An ultrasonic transducer is focused by a short upright screw axis with 12 mm of travel, and this is the bed that its parts are built on. Measure from the motor end, the centre line and the front face. Two 9 mm ball rails lie 21 mm each side of centre, with M3 screws at 11 and 71 mm; their blocks are 20 mm wide. The carriage is 66 mm long, and its middle runs 1 mm above the face. A 10 mm end stop has two M3 screws midway, 10 mm each side of centre. The motor's mount is held against the end by M4 screws at ±27 mm, 6 mm below the face. The post behind has M4 threads at 23 and 65 mm, ±10 mm.

The load is under 0.5 kg, 57 mm in front of the face; a jammed screw pushes with up to 240 N, 11 mm in front. A neighbouring plate stands 42 mm from centre. Water may splash; 40 a year.

The length is a sum: 66 mm of carriage, 12 mm of travel and 10 mm of end stop make 88 mm. The width of 66 mm covers the rail blocks, whose outer sides lie 31 mm from centre, with 2 mm to spare.

The carriage passes only 1 mm above the face, so the four screws into the post can't stand proud. Their heads lie in counterbores 8 mm wide and 4 mm deep, the full height of an M4 cap head.

At 12 mm thick, the bed has room for M4 threads in its end face with 4 mm of metal above and below. These threads lie at ±27 mm, where they miss the first rail screws by 2.5 mm. Stress is small: a jam bends the section through the counterbores with 240 x 17 = 4080 N mm, or about 4 N/mm² with the direct pull.

It is milled from 6061, so that the rail face and motor end can be cut square to each other, then tumbled and anodised against splashes.

The part in build123d (millimetres):

```python
"""Focus bed."""

from build123d import *

DOWN = (0, 0, -1)
RIGHT = (1, 0, 0)
CUT = Mode.SUBTRACT
METRIC = {2: (0.4, 2.4, 4.5), 2.5: (0.45, 2.9, 5), 3: (0.5, 3.4, 6), 4: (0.7, 4.5, 8), 5: (0.8, 5.5, 10), 6: (1, 6.6, 11)}  # pitch, clearance, counterbore


def grid(xs, ys):
    return [(x, y) for x in xs for y in ys]


BED = {"X": 300, "Y": 156, "Focus": 88}
RAIL_SCREWS = {"X": (11, 91, 151, 211, 271), "Y": (11, 91, 131), "Focus": (11, 71)}
AXIS_W = 66
BED_T = 12
STOP_T = 10
RAIL_Y = 21
MOUNT_HOLES = grid((-27, 27), (-BED_T / 2,))
STOP_HOLES = grid((-STOP_T / 2,), (-10, 10))
BED_HOLES = {kind: grid((30, length - 30) if kind == "X" else (length / 2 - 21, length / 2 + 21), (-10, 10)) for kind, length in BED.items()}


def facing(at, way):
    return Plane(origin=at, z_dir=way).location


def on(way, level, points):
    """Places on the face at that level, with their z along way."""
    k = [abs(v) for v in way].index(1)
    return [facing((*p[:k], level, *p[k:]), way) for p in points]


def shifted(points, x, y):
    return [(x + u, y + v) for u, v in points]


def block(x0, x1, y0, y1, z0, z1, radius=0, mode=Mode.ADD):
    with BuildSketch(Plane.XY.offset(z0)) as plan:
        with Locations(((x0 + x1) / 2, (y0 + y1) / 2)):
            RectangleRounded(abs(x1 - x0), abs(y1 - y0), radius) if radius else Rectangle(abs(x1 - x0), abs(y1 - y0))
    extrude(plan.sketch, z1 - z0, mode=mode)


def rods(d, places, length, mode=Mode.ADD):
    with Locations(*places):
        Cylinder(d / 2, length, align=(Align.CENTER, Align.CENTER, Align.MIN), mode=mode)


def holes(d, places, depth=15):
    rods(d, places, depth, CUT)


def cleared(size, places, depth=15, sink=0):
    holes(METRIC[size][1], places, depth)
    if sink:
        holes(METRIC[size][2], places, sink)


def tapped(size, places, depth):
    """A blind thread, drilled three pitches deeper."""
    holes(size, places, depth)
    holes(size - METRIC[size][0], places, depth + 3 * METRIC[size][0])


kind = "Focus"

with BuildPart() as part:
    block(0, BED[kind], -AXIS_W / 2, AXIS_W / 2, -BED_T, 0)
    holes(3, on(DOWN, 0, grid(RAIL_SCREWS[kind], (-RAIL_Y, RAIL_Y)) + shifted(STOP_HOLES, BED[kind], 0)))
    cleared(4, on(DOWN, 0, BED_HOLES[kind]), sink=4)
    tapped(4, on(RIGHT, 0, MOUNT_HOLES), 10)

result = part.part
```
